A wheeled clean-room stand carries a 180 kg machine, and this is one of the two level members, 550 mm apart, that run along its top. Measured from the member's middle, it joins at each end a leg of 110 x 50 mm steel tube with a 4 mm wall, whose outer face stands 570 mm out and whose top is cut aslant, from the outer corner at the stand's top plane to 100 mm lower at the inner face; two crosswise rails with flat feet 45 mm wide lie on it, from 110 to 155 mm on one side and from 220 to 265 mm on the other, and nothing else may rise above that plane. When someone leans on the machine, up to 1.5 kN bears on one foot; 200 members are needed a year.

The legs are steel tube with slanted tops, so the rail is steel tube too, cut to the same slant and welded. Each mitre drops 100 mm over the leg's 110 mm, which makes the rail 100 mm high, 1,140 mm long on top and 920 mm below. The two cuts close each other's tube ends, so no caps are needed.

Its width of 50 mm and wall of 4 mm match the leg, so the side faces run flush and both edges of the weld are equally thick.

The worst load is 1.5 kN on the foot nearer the middle: 1,500 N x 0.648 x 0.383 / 1.03 m = 361 N m. The section's modulus is about 27,600 mm³, so the stress is 13 N/mm², far below the 235 of S235. Stock tube therefore serves without stiffeners. Two saw cuts finish the piece, with no holes, since everything that meets it is welded.

CAD program (build123d, mm):

```python
"""Top rail."""

from build123d import *

STAND_LENGTH = 1140
LEG_WIDTH, RAIL_HEIGHT, TUBE_DEPTH = 110, 100, 50
TUBE_WALL = 4
TUBE_RADIUS = 6


def tube_section(width, height):
    with BuildSketch() as sketch:
        RectangleRounded(width, height, TUBE_RADIUS)
        RectangleRounded(width - 2 * TUBE_WALL, height - 2 * TUBE_WALL, TUBE_RADIUS - TUBE_WALL, mode=Mode.SUBTRACT)
    return sketch.sketch


with BuildPart() as part:
    extrude(Plane.YZ * tube_section(TUBE_DEPTH, RAIL_HEIGHT), STAND_LENGTH / 2, both=True)
    for way in (-1, 1):
        split(bisect_by=Plane((way * (STAND_LENGTH - LEG_WIDTH) / 2, 0, 0), z_dir=(way * RAIL_HEIGHT, 0, -LEG_WIDTH)), keep=Keep.BOTTOM)

result = part.part
```
